Base of a small indoor floor robot. It carries two motors, a battery and four columns of electronics. Datum: the floor under mid-axle; x along the axle, y rearward, z up.

- Motors: 42 mm square, 34 mm long, backs 1 mm apart, axis at z 24. Seats at x ±35.3, with an 0.8 mm shim on each motor's face; 22 mm pilots stand 1.2 mm past them; M3 holes on a 31 mm square; shafts project 16 mm from the motor faces.
- Wheels: 48 mm diameter, inner faces at x ±41.
- Columns: stand at z 2.5, x ±24.5, y −26.5 and 31.5. M2.5 screws from below, heads 4 mm across.
- Battery: x ±31, y 36 to 49, 40 mm high, 1 mm foam behind, 2 mm foam between its −x end and a stop; slides in from +x; strap 16 mm wide.
- Glides 0.6 mm thick at y −55 and 41; floor steps up to 1 mm.
- Everything within 69 mm of the vertical axis.
- Load: 69 N upward at one wheel, at x ±46.
- 300 a year.

One folded sheet does the work of a plate and brackets, and at 300 a year laser and brake need no special die. Stainless 304, 1.2 mm thick, leaves 1.3 mm under the deck. At the columns, 69 N acts 21.5 mm out: 1,480 N·mm over the 44 mm width of a motor wall is about 140 MPa, below the steel's yield.

The motor walls have 22.2 mm slots open at the top, because the second motor cannot enter endways once the first is in. Round-ended reliefs flank the bends along the deck.

The rear wall is 63 mm wide and backs the battery. A flange at its right end stops the pack, and an 18 mm slot passes the strap.

The outline follows a 64 mm radius, inside the 69 mm limit. Nose and tail are bevelled underneath at 12° so that they ride up a floor step, and the screw holes are countersunk so that no head catches. A 48 × 22 mm opening under the motors saves about 10 g.

CAD program (CadQuery, mm):

```python
"""Chassis. One sheet: the deck, two motor walls and the wall of the battery bay with its stop.

Z = 0 is the deck's underside, 1.3 above the floor.
"""

import math
import cadquery as cq

TYRE_D = 48
AXLE_Z = TYRE_D / 2
MOTOR_L = 34
MOTOR_GAP = 1
MOTOR_HOLES = 31
MOTOR_X = MOTOR_L + MOTOR_GAP / 2
SHIM_T = 0.8
SHEET_T, BEND_R, GROUND_GAP = 1.2, 1.2, 1.3
BODY_W, CHASSIS_R, CORNER_R = 100, 64, 1.5
SIDE_W, SIDE_H, WALL_CORNER = 44, 43.5, 3
REAR_Y, REAR_W, REAR_H = 50, 63, 21.5
RELIEF_W, RELIEF_PAST = 2.5, 1
PILOT_SLOT_W, SLOT_LEAD, MOTOR_SCREW_HOLE = 22.2, 1, 3.4
STRAP_SLOT_W, STRAP_SLOT_H = 18, 4
POST_HOLE = 2.8
POST_SINK = 4.4
STOP_Z, STOP_L = (6, 18), 8  # a flange at the right end of the rear wall stops the battery
BEVEL_ANGLE, NOSE_BEVEL, TAIL_BEVEL = 12, 0.5, 0.8  # under both ends, so that they ride over a floor seam of 1
LIGHTENING_W, LIGHTENING_L, LIGHTENING_R = 48, 22, 6  # under the motors
PI_FRONT = -30
PI_HOLES_L = 58
PI_HOLES_W = 49
PI_INSET = 3.5
FRONT_POST_Y = PI_FRONT + PI_INSET
REAR_POST_Y = FRONT_POST_Y + PI_HOLES_L
POST_X = PI_HOLES_W / 2
FRONT_POSTS = [(s * POST_X, FRONT_POST_Y) for s in (1, -1)]
REAR_POSTS = [(s * POST_X, REAR_POST_Y) for s in (1, -1)]
POSTS = FRONT_POSTS + REAR_POSTS
BATTERY_L = 62
STOP_PAD_T = 2

SIDE_X, STOP_X = MOTOR_X + SHIM_T, -BATTERY_L / 2 - STOP_PAD_T  # inner faces of the side walls and of the battery's stop
TAIL_Y = REAR_Y + SHEET_T
SIDE_FOOT = SIDE_X - BEND_R  # where the bends leave the deck
REAR_FOOT = REAR_Y - BEND_R
WALL_FOOT = SHEET_T + BEND_R  # where the walls leave the bends
STOP_FOOT = STOP_X + BEND_R  # where the stop's bend leaves the rear wall
FROM_EDGE = (True, False)  # rectangles that stand on the middle of their lower edge


def make_deck():
    notch_y = SIDE_W / 2 + RELIEF_W
    body = (
        cq.Workplane("XY")
        .moveTo(0, -CHASSIS_R - 1)
        .rect(BODY_W, TAIL_Y + CHASSIS_R + 1, centered=FROM_EDGE)
        .extrude(SHEET_T)
    )
    lightening = (
        cq.Workplane("XY")
        .rect(LIGHTENING_W, LIGHTENING_L)
        .extrude(SHEET_T)
        .edges("|Z")
        .fillet(LIGHTENING_R)
    )
    return (
        cq.Workplane("XY")
        .circle(CHASSIS_R)
        .extrude(SHEET_T)
        .intersect(body)
        .moveTo(0, REAR_FOOT)
        .rect(REAR_W, CHASSIS_R - REAR_FOOT, centered=FROM_EDGE)
        .cutBlind(SHEET_T)
        .pushPoints([(s * (SIDE_FOOT + BODY_W) / 2, 0) for s in (1, -1)])
        .rect(BODY_W - SIDE_FOOT, 2 * notch_y)
        .cutBlind(SHEET_T)
        .edges("|Z")
        .filter(lambda e: abs(e.Center().x) > SIDE_X)
        .fillet(CORNER_R)
        # Bend reliefs with round ends, shallow where the wheels' load enters the deck
        .pushPoints([(s * SIDE_FOOT, t * (SIDE_W + RELIEF_W) / 2) for s in (1, -1) for t in (1, -1)])
        .circle(RELIEF_W / 2)
        .cutBlind(SHEET_T)
        .pushPoints([(s * (REAR_W + RELIEF_W) / 2, REAR_FOOT + WALL_FOOT) for s in (1, -1)])
        .slot2D(2 * (RELIEF_PAST + WALL_FOOT) + RELIEF_W, RELIEF_W, 90)
        .cutBlind(SHEET_T)
        .moveTo(0, REAR_FOOT - RELIEF_PAST)
        .rect(STRAP_SLOT_W, CHASSIS_R - REAR_FOOT + RELIEF_PAST, centered=FROM_EDGE)
        .cutBlind(SHEET_T)
        .cut(lightening)
        .pushPoints(POSTS)
        .circle(POST_HOLE / 2)
        .cutBlind(SHEET_T)
    )


def make_side_wall():
    """Heights count from the underside. The motor's pilot drops into the open slot."""
    axle = AXLE_Z - GROUND_GAP
    slot_r = PILOT_SLOT_W / 2
    bend = (
        cq.Workplane("YZ", origin=(SIDE_FOOT, 0, 0))
        .rect(SIDE_W, SHEET_T, centered=FROM_EDGE)
        .revolve(90, (0, WALL_FOOT, 0), (-1, WALL_FOOT, 0))
    )
    wall = (
        cq.Workplane("YZ", origin=(SIDE_X, 0, 0))
        .moveTo(0, WALL_FOOT)
        .rect(SIDE_W, SIDE_H - WALL_FOOT, centered=FROM_EDGE)
        .extrude(SHEET_T)
        .edges("|X and >Z")
        .fillet(WALL_CORNER)
        .center(0, axle)
        .moveTo(-slot_r, SIDE_H - axle)
        .lineTo(-slot_r, 0)
        .threePointArc((0, -slot_r), (slot_r, 0))
        .lineTo(slot_r, SIDE_H - axle)
        .close()
        .cutBlind(SHEET_T)
        .edges("|X and >Z")
        .filter(lambda e: abs(e.Center().y) < MOTOR_HOLES / 2)
        .chamfer(SLOT_LEAD)
        .rarray(MOTOR_HOLES, MOTOR_HOLES, 2, 2)
        .circle(MOTOR_SCREW_HOLE / 2)
        .cutBlind(SHEET_T)
    )
    return bend.union(wall)


def make_rear_wall():
    bend = (
        cq.Workplane("XZ", origin=(0, REAR_FOOT, 0))
        .pushPoints([(s * (STRAP_SLOT_W + REAR_W) / 4, SHEET_T / 2) for s in (1, -1)])
        .rect((REAR_W - STRAP_SLOT_W) / 2, SHEET_T)
        .revolve(90, (0, WALL_FOOT, 0), (1, WALL_FOOT, 0))
    )
    wall = (
        cq.Workplane("XZ", origin=(0, REAR_Y, 0))
        .moveTo(0, WALL_FOOT)
        .rect(REAR_W, REAR_H - WALL_FOOT, centered=FROM_EDGE)
        .extrude(-SHEET_T)
        .edges("|Y and >Z")
        .fillet(WALL_CORNER)
        .moveTo(0, 0)
        .rect(STRAP_SLOT_W, STRAP_SLOT_H, centered=FROM_EDGE)
        .cutBlind(-SHEET_T)
        .moveTo(STOP_FOOT, STOP_Z[0])
        .rect(-STOP_FOOT, STOP_Z[1] - STOP_Z[0], centered=False)
        .extrude(-SHEET_T)
    )
    return wall.union(bend)


def make_stop():
    """From its bend toward the front."""
    height = STOP_Z[1] - STOP_Z[0]
    bend = (
        cq.Workplane("YZ", origin=(STOP_FOOT, 0, 0))
        .moveTo(REAR_Y, STOP_Z[0])
        .rect(SHEET_T, height, centered=False)
        .revolve(90, (REAR_FOOT, 0, 0), (REAR_FOOT, 1, 0))
    )
    flange = (
        cq.Workplane("YZ", origin=(STOP_X, REAR_FOOT, 0))
        .moveTo(BEND_R - STOP_L, STOP_Z[0])
        .rect(STOP_L - BEND_R, height, centered=False)
        .extrude(-SHEET_T)
        .edges("|X and <Y")
        .fillet(CORNER_R)
    )
    return bend.union(flange)


def under_bevel(height, end):
    """The wedge that comes off the underside, along the outline of the nose (end = -1) or the tail (end = 1)."""
    low, high = [(height - z) / math.tan(math.radians(BEVEL_ANGLE)) for z in (0, SHEET_T)]
    outline = (
        cq.Workplane("XY")
        .moveTo(0, -2 * CHASSIS_R)
        .rect(BODY_W - 2 * low, TAIL_Y - low + 2 * CHASSIS_R, centered=FROM_EDGE)
        .workplane(offset=SHEET_T)
        .moveTo(0, -2 * CHASSIS_R)
        .rect(BODY_W - 2 * high, TAIL_Y - high + 2 * CHASSIS_R, centered=FROM_EDGE)
        .loft()
    )
    cone = cq.Solid.makeCone(CHASSIS_R - low, CHASSIS_R - high, SHEET_T)
    keel = cq.Workplane(obj=cone).intersect(outline)
    return (
        cq.Workplane("XY")
        .moveTo(0, end * CHASSIS_R)
        .rect(2 * BODY_W, 2 * CHASSIS_R)
        .extrude(SHEET_T)
        .cut(keel)
    )


side_wall = make_side_wall()
sink = cq.Solid.makeCone(POST_SINK / 2, POST_HOLE / 2, (POST_SINK - POST_HOLE) / 2)
sinks = cq.Workplane("XY").pushPoints(POSTS).eachpoint(lambda loc: sink.moved(loc), True)

result = (
    make_deck()
    .union(side_wall)
    .union(side_wall.mirror("YZ"))
    .union(make_rear_wall())
    .union(make_stop())
    .cut(under_bevel(NOSE_BEVEL, -1))
    .cut(under_bevel(TAIL_BEVEL, 1))
    .cut(sinks)
)
```
